A drone's battery pack, 265 g with a front face 43 mm wide and 21 mm high, is strapped lengthwise against a plastic wall that stands 17 mm above the floor on which the pack lies. Something soft has to fill the 2 mm left between pack and wall, stay on the wall when packs are changed, and keep the pack from knocking in flight and on landing. Each craft carries two packs, so 120 of these are used a year.

The gap is 2 mm, so 3 mm foam squeezed by a third fills it and keeps pressing as the strap settles. Soft open-cell polyurethane gives about 10 kPa at that squeeze. On 36 × 10 mm that makes 3.6 N, more than the pack's weight of 2.6 N, yet easy to push against when closing the strap.

The strip is narrower than the pack and lower than the wall, so its whole face is backed. It is self-adhesive and stays on the wall. I cut it by laser from sheet, which needs no die for 120 a year, and round the corners to 2 mm.

CAD program (CadQuery, mm):

```python
"""Battery pad. Strip of soft foam, squeezed by a third, that cushions a pack's front end"""

import cadquery as cq

PAD_SIZE = (36, 10)
PAD_T = 3
PAD_CORNER_R = 2

result = (
    cq.Workplane("XY")
    .rect(*PAD_SIZE)
    .extrude(PAD_T)
    .edges("|Z")
    .fillet(PAD_CORNER_R)
)
```
